- Closes the filling hole of a small robot's water tank.
- Datum: the hole's axis at the recess floor, z up.
- The hole is 14 mm in diameter, through a plastic floor 1.6 thick.
- The recess round it is 23 mm in diameter and 1.4 deep. An arm of the recess, 9 wide, runs out to 23.5 mm from the axis, at 125 degrees from +x.
- The robot's underside lies 0.1 mm above the recess's rim, so nothing may stand proud.
- Below the floor, at least 8 mm is free.
- Water stands about 10 mm deep, and sloshes or lies against the plug when the tank is carried on edge.
- Wet fingers open and close it at every filling.
- 30,000 a year.

Sealing a plain moulded hole again and again needs a soft part that recovers, so the plug is silicone, pressed and cured in a two-plate mould.

The bung is 14.7 mm in diameter in a 14 mm hole. That squeezes it by 0.35 mm all round, or 5%. It is hollow, with a wall of about 2 mm, so the wall gives inward and a thumb can push it home. The last millimetre tapers to 13.2 mm and finds the hole.

The head is 22 mm across and stops the plug from going through. Head and tab are 1.1 mm thick, because pressed silicone varies by about 0.2 mm in thickness. At the recess's full 1.4 mm, some plugs would stand 0.2 mm proud and push against the robot's underside, which leaves only 0.1 mm. At 1.1 mm, at most 1.3 mm lies in the 1.4 mm recess.

A tab 8 mm wide reaches 18 mm from the axis, 7 mm past the head. The recess runs 5.5 mm further, which leaves room for a fingernail to lift the tab's end. At 9 mm wide and 1.4 mm deep, it is too small for a fingertip.

The part in build123d (millimetres):

```python
"""Fill plug."""

from functools import cache
from math import acos, atan2, cos, degrees, hypot, radians, sin
from build123d import *

def polar(r, angle, centre=(0, 0)):
    return centre[0] + r * cos(radians(angle)), centre[1] + r * sin(radians(angle))


DRAFT = 1
FILL_D = 22
FILL_T = 1.1  # head and tab; pressed silicone varies by 0.2, and the recess is 1.4 deep
FILL_BORE = 14
FILL_TAB, FILL_TAB_W, FILL_TAB_TURN = 14, 8, 125


def figure(points):
    """A polygon; a third number rounds that corner."""
    with BuildSketch(mode=Mode.PRIVATE) as sketch:
        Polygon(*[p[:2] for p in points], align=None)
        for x, y, r in (p for p in points if len(p) == 3):
            fillet(sketch.vertices().sort_by_distance((x, y, 0))[0], r)
    return sketch.sketch


def link(a, b, da, db=None):
    """Two circles and the tangents between them."""
    db = db or da
    way = degrees(atan2(b[1] - a[1], b[0] - a[0]))
    spread = degrees(acos((da - db) / 2 / hypot(b[0] - a[0], b[1] - a[1])))
    with BuildSketch(mode=Mode.PRIVATE) as sketch:
        with BuildLine():
            first = ThreePointArc(*[polar(da / 2, way + t, a) for t in (spread, 180, -spread)])
            second = ThreePointArc(*[polar(db / 2, way + t, b) for t in (-spread, 0, spread)])
            Line(first @ 1, second @ 0)
            Line(second @ 1, first @ 0)
        make_face()
    return sketch.sketch


def prism(sketch, z0, z1, lean=DRAFT, on=Plane.XY):
    """The sketch extruded from z0 to z1; its sides lean in by the draft on the way."""
    base = on.offset(z0)
    solids = extrude(base * sketch, z1 - z0, dir=on.z_dir, mode=Mode.PRIVATE).solids()
    if lean:
        sides = lambda solid: [f for f in solid.faces() if abs(f.normal_at().dot(on.z_dir)) < 0.5]
        solids = [s.draft(sides(s), base, lean if z1 > z0 else -lean) for s in solids]
    return Part(solids)


def spun(profile, at=(0, 0)):
    """A profile of (radius, height) revolved about an upright axis."""
    return Pos(*at) * revolve(Plane.XZ.rotated((0, 0, 90)) * figure(profile), Axis.Z, mode=Mode.PRIVATE)


def pad(sketch, z0, z1, lean=DRAFT, on=Plane.XY):
    add(prism(sketch, z0, z1, lean, on))


@cache
def make_fill_plug():
    """A hollow bung with a tab to pull it by."""
    r = FILL_BORE / 2
    with BuildPart() as plug:
        add(spun([(0, 0), (r - 1.6, 0), (r - 1.6, -4), (r - 0.4, -4), (r + 0.35, -3), (r + 0.35, 0), (FILL_D / 2, 0), (FILL_D / 2, FILL_T), (0, FILL_T)]))
        pad(link((0, 0), polar(FILL_TAB, FILL_TAB_TURN), FILL_TAB_W), 0, FILL_T, 0)
    return plug.part


result = make_fill_plug()
```
